One side of a robot's elbow: the upper arm lies between two ears of the lower arm, and this pin joins it to the left ear. Annual need: 120.

Measured outward from the machined face of the upper arm's hub:
- Behind the face, the iron hub has a 45 mm H7 bore, 20 mm deep, then an M30 x 1.5 thread down to 60 mm.
- A shaft seal 60 x 72 x 8 mm runs on the pin from 5 to 13 mm.
- A taper roller bearing, 50 mm bore and 20 mm wide, sits from 20 to 40 mm. Its play must be set at assembly.
- The ear is open outward through an 80 mm bore, and a cap leaves room to 58 mm. All tools come in that way.
- Radial load to 25 kN, reversing, at the middle of the bearing. The joint at the hub's face must never open.

The pin is a cantilever, so its grip in the hub decides it. At 900 N m its M30 thread pulls with about 170 kN and presses a 60 mm collar on the hub's face. That face opens only at 170 kN × 11.7 mm = 2,000 N m; the load brings 25 kN × 30 mm = 750 N m. The preload puts 284 MPa on the 27.6 mm thread relief, hence 42CrMo4.

A 44.97 mm spigot centres the pin. The collar is also the seal's track. It ends at 19 mm, 1 mm short of the bearing, so that a lock nut on the M50 x 1.5 outer thread sets the play and not the collar.

The pin is turned, and the 50 mm journal is ground to grip its ring. A 22 mm hexagon socket, 14 mm deep in the outer end, takes the key through the ear. The end stands at 53 mm, inside the cap.

The part in CadQuery (millimetres):

```python
"""Elbow pin."""

import math
import cadquery as cq

K5 = 0.01
THREAD, THREAD_LENGTH = 30, 33
SPIGOT, SPIGOT_LENGTH = 45, 19
COLLAR = 60
HUB, SEAT = 88, 108
BORE, WIDTH = 50, 20  # taper rollers 32010
NUT_WIDTH = 11  # nut KM10


def stud(thread, length):
    """The threaded end of a pin, from its tip up to the shoulder at z = 0, with a relief."""
    r, deep = thread / 2, 1.2
    return [(0, -length), (r - deep, -length), (r, deep - length), (r, -3), (r - deep, -3), (r - deep, 0)]


def pin_root():
    """A pivot pin from its thread, over spigot and seal collar, to the bearing journal; z = 0 is the face that it is screwed against."""
    collar_end = SEAT - HUB - 1
    spigot = SPIGOT / 2 - 0.015
    return [
        *[(r, z - SPIGOT_LENGTH) for r, z in stud(THREAD, THREAD_LENGTH)],
        (spigot - 0.6, -SPIGOT_LENGTH),
        (spigot, 1 - SPIGOT_LENGTH),
        (spigot, 0),
        (COLLAR / 2, 0),
        (COLLAR / 2, collar_end - 1),
        (COLLAR / 2 - 0.5, collar_end),
        ((BORE + K5) / 2, collar_end),
    ]


def nut_end(d, start, end):
    """The thread for a lock nut that bears at start, with a relief under the bearing."""
    r = d / 2
    return [(r + K5 / 2, start - 3), (r - 1.2, start - 3), (r - 1.2, start), (r, start), (r, end - 1.2), (r - 1.2, end)]


NUT_START = SEAT + WIDTH - HUB
PIN_END = NUT_START + NUT_WIDTH + 2

ELBOW_KEY = 22
KEY_DEPTH = 14

ELBOW_PIN = pin_root() + nut_end(BORE, NUT_START, PIN_END) + [(0, PIN_END)]

top = cq.Workplane("XY", origin=(0, 0, PIN_END))

result = (
    cq.Workplane("XZ")
    .polyline(ELBOW_PIN)
    .close()
    .revolve(360, (0, 0, 0), (0, 1, 0))
    .cut(top.circle((ELBOW_KEY - 0.2) / 2).extrude(-(KEY_DEPTH + 4)))
    .cut(top.polygon(6, 2 * ELBOW_KEY / math.sqrt(3)).extrude(-KEY_DEPTH))
)
```
